Two straight tracks inside a steel mast keep a lift carriage upright, and 600 of them are needed a year. Each is welded to a side wall whose inner face lies 99 mm from the mast's centre line, and is centred 120 mm behind the mast's front face; greased acetal guides, 50 mm long and grooved to suit, reach out to 96 mm from the centre line, press with about 430 N each, and travel between 36 and 1,950 mm above the mast's foot. A 6 mm foot plate closes the mast from below and is held by one M6 screw into the end of each track.

Plastic guides need a smooth, straight, hard-wearing face, and bright drawn flat bar has one as delivered. The rail is therefore sawn from 15 x 20 mm bar in S235, which welds readily to the mast. Its running faces are masked from the powder coat and greased.

The 20 mm side stands out from the wall, so a guide can grip the bar front and back and also bear on its inner edge. About 17 mm of its width touches the guide: 430 N over 50 x 17 mm is 0.5 MPa, which is low for acetal.

The rail starts on top of the 6 mm foot plate and is 1,946 mm long, so it ends at 1,952 mm, 2 mm beyond the guides' highest point. The only machining is an M6 thread, 14 mm deep, in the lower end.

CAD program (build123d, mm):

```python
"""Guide rail. The origin is the centre of its lower end, 6 mm above the mast's foot; z points up, and x to the back of the mast."""

from math import acos, sin, tan
from build123d import *

X, Y, Z = Vector(1, 0, 0), Vector(0, 1, 0), Vector(0, 0, 1)
CUT = Mode.SUBTRACT
PITCH = {3: 0.5, 4: 0.7, 5: 0.8, 6: 1, 8: 1.25, 10: 1.5, 12: 1.75, 16: 2}
TAP_DRILL = {4: 3.3, 5: 4.2, 6: 5, 8: 6.8, 10: 8.5}


def at(point, axis=Z, across=None):
    return Plane(origin=point, z_dir=axis, x_dir=across).location


def outline(axis, level, corners):
    """A sketch square to an axis, through corners in the other two coordinates. A third number rounds a corner."""
    k = "xyz".index(axis)
    points, turns = [Vector(*c[:k], level, *c[k:2]) for c in corners], []
    for a, b, c, corner in zip(points[-1:] + points, points, points[1:] + points[:1], corners):
        back, on, radius = (a - b).normalized(), (c - b).normalized(), sum(corner[2:])
        half = acos(max(back.dot(on), -1)) / 2
        turns.append([b + back * (radius / tan(half)), b + (back + on).normalized() * (radius / sin(half) - radius), b + on * (radius / tan(half))] if radius else [b])
    edges = []
    for turn, following in zip(turns, turns[1:] + turns[:1]):
        edges += [Edge.make_three_point_arc(*turn)] if len(turn) > 1 else []
        edges += [Edge.make_line(turn[-1], following[0])] if (turn[-1] - following[0]).length > 1e-6 else []
    return Face(Wire(edges))


def oblong(a0, a1, b0, b1, radius=0):
    return [(a0, b0, radius), (a1, b0, radius), (a1, b1, radius), (a0, b1, radius)]


def slab(axis, start, end, corners, mode=Mode.ADD):
    extrude(outline(axis, start, corners), end - start, dir=(X, Y, Z)["xyz".index(axis)], mode=mode)


def block(x0, x1, y0, y1, z0, z1, mode=Mode.ADD):
    slab("z", z0, z1, oblong(x0, x1, y0, y1), mode)


def holes(diameter, points, axis, depth):
    with Locations([at(p, axis) for p in points]):
        Cylinder(diameter / 2, depth, align=(Align.CENTER, Align.CENTER, Align.MIN), mode=CUT)


def tapped(size, points, axis, depth):
    """Blind threads, with their core holes three pitches deeper."""
    holes(size, points, axis, depth)
    holes(TAP_DRILL[size], points, axis, depth + 3 * PITCH[size])


RAIL_T = 15
RAIL_W = 20
RAIL_L = 1946

with BuildPart() as part:
    block(-RAIL_T / 2, RAIL_T / 2, -RAIL_W / 2, RAIL_W / 2, 0, RAIL_L)
    tapped(6, [(0, 0, 0)], Z, 14)

result = part.part
```
